Each whisker on a brick-built toy cat starts from one stud of the face. This piece joins the two.

- Below: one stud, 4.82 mm in diameter and 1.7 mm high, in a cell 8 mm square.
- Above: a whisker holder, a bar 5.2 mm square with a cross bore that grips on four flats, 3.12 mm apart, and is clear between them. Its end is rounded to 2.6 mm about that bore. It is pushed on from one side, must turn there to set the whisker's angle, and stays by friction.
- The bore's axis lies parallel to the face. The whisker normally leans 20 degrees out of the face, and its tip is 85 mm from the bore.
- Load: a knock of 0.5 N at the tip, along the bore's axis.
- 80,000 a year, indoors.

The piece is a one-stud tile with a cheek at one edge and a pin standing out from it. The pin is 3.2 mm in diameter, 0.08 mm tight in the holder's bore, so friction keeps the whisker's angle. Its axis is 6 mm above the base, which lets the holder's rounded end pass 0.2 mm over the 3.2 mm tile.

One cheek and not two leaves the other end open, so the holder slides on. The cheek is 1.5 mm thick and as wide as the holder. About 5.3 mm of pin stands free for the 5.2 mm bar.

The knock bends the pin with 0.5 × 85 = 43 N mm, or 13 MPa, and twists the 5.2 × 1.5 mm cheek to about 13 MPa in shear. ABS takes both.

The stud gives first. It grips with 3 to 5 N, which resists turning with about 7 to 12 N mm, and the knock turns the tile with 0.5 × 80 = 40 N mm. So the tile turns on its stud until a neighbour stops it. The knock also acts 35 mm above the base and tips the tile with 18 N mm. Over the 3.9 mm from the stud's middle to the tile's edge that pulls with 4.5 N, so a loosely gripped tile comes off. It is then pressed on again by hand, but the part as drawn misses the knock. It needs a tile on two studs, which cannot turn and hold at least 2 × 3 × 3.9 = 23 N mm against tipping. For that the brief must give each whisker a second stud and its cell.

In the injection mould a slide from the open side forms the pin and the cheek's face. The gate lies under the rim.

CAD program (OpenSCAD, mm):

```openscad
// Whisker post. A tile with a cheek, whose pin carries a whisker holder.

$fn = 96;

PITCH = 8;
PLATE = 3.2;
SEAM = 0.1;  // each face stands this far inside its cell
WALL = 1.5;
ROOF = 1.2;
DRAFT = 0.6;  // degrees
SOCKET = 4.8;
SEAT = PLATE - ROOF;  // the gripping depth, without draft
LEAD_IN = 0.3;
ROD = 3.2;
HOLDER_WIDE = 5.2;
HOLDER_HIGH = 6;
eps = 0.01;

function span(studs) = studs * PITCH - 2 * SEAM;

function lean(high, angle = DRAFT) = high * tan(angle);

module drafted(length, width, high) {
    linear_extrude(height = high, scale = [1 - 2 * lean(high) / length, 1 - 2 * lean(high) / width])
        square([length, width], center = true);
}

// The room under a brick: its walls grip the stud below.
module hollow() {
    translate([-SOCKET / 2, -SOCKET / 2, -eps])
        cube([SOCKET, SOCKET, SEAT + eps]);
}

difference() {
    union() {
        drafted(span(1), span(1), PLATE);
        translate([0, (span(1) - WALL - SEAM) / 2, SEAT])
            drafted(HOLDER_WIDE, WALL, HOLDER_HIGH + HOLDER_WIDE / 2 - SEAT);
        translate([0, 0, HOLDER_HIGH])
            rotate([90, 0, 0])
                cylinder(r = ROD / 2, h = HOLDER_WIDE + 2 * LEAD_IN, center = true);
    }
    hollow();
}
```
